The battery of a crawler robot must not wander on the hull floor when the machine climbs over rubble, yet two people must be able to lift it straight out.

1. The pack is 196 mm long, 340 mm wide and weighs 28 kg. All its edges are rounded to 4 mm.
2. It rests on a soft mat, its underside 4 mm above a flat 5 mm steel floor.
3. Two straps cross over it, 55 mm ahead of and behind its middle. Their feet are 30 mm wide and 3 mm thick, and take M8 screws 192 mm to each side of the middle.
4. Room on the floor, from the pack's middle: 110 mm ahead, 135 mm behind, 225 mm to each side.
5. Jolts: three times the pack's weight in any direction.
6. The hull is sealed, so nothing may pierce the floor.

A low frame round the pack's foot stops it sliding, and the straps only have to hold it down. I cut the frame in one piece from 12 mm S355 plate on the laser and weld it to the floor, so no screw goes through.

The opening is 197 x 341 mm, which leaves 0.5 mm on every side for lifting. The height follows from the pack: it starts 4 mm up and its edge is rounded for another 4 mm, so a 12 mm frame meets 4 mm of flat side. The jolt of 28 x 9.81 x 3 = 824 N, on 196 x 4 mm, presses with about 1 MPa.

The bars at front and rear are 11 mm wide, because the floor ends 110 mm ahead. Those at the sides are 34.5 mm wide and carry the strap feet. Four M8 threads go right through the 12 mm, and each takes at least 206 N when the pack is thrown upward, plus what the strap's foot adds by prying.

The part in CadQuery (millimetres):

```python
"""Battery cradle."""

import cadquery as cq

SIDES = (-1, 1)
BATTERY_SIZE = (196, 340, 188)
CRADLE_T = 12
STRAP_X = (-55, 55)
STRAP_BOLT = 192

opening = (
    cq.Workplane("XY")
    .rect(BATTERY_SIZE[0] + 1, BATTERY_SIZE[1] + 1)
    .extrude(CRADLE_T)
    .edges("|Z")
    .fillet(1)
)

cradle = (
    cq.Workplane("XY")
    .rect(BATTERY_SIZE[0] + 23, 410)
    .extrude(CRADLE_T)
    .edges("|Z")
    .fillet(10)
    .cut(opening)
    .pushPoints([(x, s * STRAP_BOLT) for x in STRAP_X for s in SIDES])
    .circle(8 / 2)
    .cutThruAll()
)

result = cradle
```
